Mud and wash water must stay out of a slew drive's gear room, and its grease in. This ring seal does that, between a fixed rim and a turning collar; 500 a year.

Take heights from the seat in the rim. The rim's bore is 765 and 12 high. The collar is 725 in diameter from −1 to 9, turns at up to 2.5 rpm either way, and can shift 0.06 mm sideways; setting the drive's backlash can put it another 0.15 mm off the rim's centre. Grease below the seal can reach 0.1 bar.

The rubber is moulded onto a steel band of angle section. The band's upright wall is 758 inside and 760.4 outside, from 0 up; its flange lies at 7 to 8.2 and reaches in to 735. A garter spring of 2.5 mm section, on a 733 mm mean diameter at height 2, presses the main lip. Service is −25 to +50 °C.

Grease and slow sliding, about 0.1 m/s, suit NBR. It is pressed in a mould with the steel band as an insert, which keeps the large ring from shrinking.

Outside the band the rubber stands 0.6 mm proud of the bore on the radius, and that press fit seals and holds it. Against 0.1 bar it has to resist only about 0.5 kN round the whole ring.

Two lips run on the collar, each 0.8 mm tight on the radius, far more than the 0.21 mm that the collar can stand off centre in all. The main lip, at height 2, has the spring behind it and its open side toward the grease, so pressure tightens it. The dust lip, at height 8, faces the weather. Both stay on the straight part of the collar. The back ends at 10.5, 1.5 mm below the rim's top, and carries a sunk field with 45 shallow pockets.

The model, in FreeCAD:

```python
"""Outer seal. A radial lip seal, open side down: its case is pressed into the rim, and a sprung lip and a dust lip run on the collar.

Heights count from the drive's mounting face; the seat in the rim is at z = 116."""

import math

import FreeCAD as App
import Part
from FreeCAD import Vector

EDGE = 1  # bevels and small steps of the rubber
POSE = 2
OUTPUT_OUT_R = 362.5
SEAL_BORE_R = 382.5
SEAL_SEAT_Z = 116
OUTER_SEAL_TOP, OUTER_SEAL_WALL, SEAL_PRESS, LIP_PRESS = 126.5, 3.5, 0.6, 0.8
SEAL_MARKS, SEAL_MARK_SIZE, SEAL_MARK_R, SEAL_MARK_DEPTH, SEAL_BEAD = 45, (9, 8), 372.5, 1, 0.7
DUST_LIP_Z, SEAL_BACK_R = 124, 365.5
SEAL_BAND_THICK, SEAL_BAND_BEND, SEAL_BAND_BORE = 1.21, 2.5, 735
SEAL_BAND_R = SEAL_BORE_R - OUTER_SEAL_WALL
GARTER_D = 2.5
GARTER_R = 366.5
GARTER_Z = 118


def polyline(corners):
    """The edges of an open line through corners (r, z)."""
    return Part.makePolygon([Vector(r, 0, z) for r, z in corners]).Edges


def arc(r, z, radius, start, end):
    """An arc about (r, z), between two angles in degrees."""
    points = []
    for angle in (start, (start + end) / 2, end):
        a = math.radians(angle)
        points.append(Vector(r + radius * math.cos(a), 0, z + radius * math.sin(a)))
    return Part.Arc(*points).toShape()


case, lip, top, wall = SEAL_BORE_R + SEAL_PRESS, OUTPUT_OUT_R - LIP_PRESS, OUTER_SEAL_TOP, OUTER_SEAL_WALL
field = [SEAL_MARK_R + way * (SEAL_MARK_SIZE[0] / 2 + EDGE) for way in (-1, 1)]

# The outer seal's steel case, of angle section: its wall holds the press fit, and its flange carries the lips
under, r, t = top - wall, SEAL_BAND_R, SEAL_BAND_THICK
bend_r, bend_z = r - SEAL_BAND_BEND, under - SEAL_BAND_BEND

# The back is sunk between two beads, and carries a ring of shallow pockets
edges = polyline([(r + t, bend_z), (r + t, SEAL_SEAT_Z),
                  (case - EDGE, SEAL_SEAT_Z), (case, SEAL_SEAT_Z + 2 * EDGE), (case, top - EDGE), (case - EDGE, top),
                  (field[1], top), (field[1], top - SEAL_BEAD), (field[0], top - SEAL_BEAD), (field[0], top), (SEAL_BACK_R, top),
                  (lip, DUST_LIP_Z), (lip + 2 * EDGE, DUST_LIP_Z - EDGE), (lip + 1.5 * EDGE, GARTER_Z + 2.5 * EDGE), (lip, GARTER_Z),
                  (lip + 1.5 * EDGE, GARTER_Z - 2.5 * EDGE), (GARTER_R, GARTER_Z - 2.5 * EDGE), (GARTER_R, GARTER_Z - GARTER_D / 2)])
edges.append(arc(GARTER_R, GARTER_Z, GARTER_D / 2, 270, 90))
edges += polyline([(GARTER_R, GARTER_Z + GARTER_D / 2), (GARTER_R, under - EDGE), (SEAL_BAND_BORE / 2, under),
                   (SEAL_BAND_BORE / 2, under + t), (bend_r, under + t)])
edges.append(arc(bend_r, bend_z, SEAL_BAND_BEND + t, 90, 0))
seal = Part.Face(Part.Wire(edges)).revolve(Vector(0, 0, 0), Vector(0, 0, 1), 360)

length, width = SEAL_MARK_SIZE
depth = SEAL_BEAD + SEAL_MARK_DEPTH
mark = Part.makeBox(length, width, depth, Vector(SEAL_MARK_R - length / 2, -width / 2, top - depth))
marks = [mark.rotated(Vector(0, 0, 0), Vector(0, 0, 1), POSE + i * 360 / SEAL_MARKS) for i in range(SEAL_MARKS)]

result = seal.cut(marks)
Part.show(result)
```
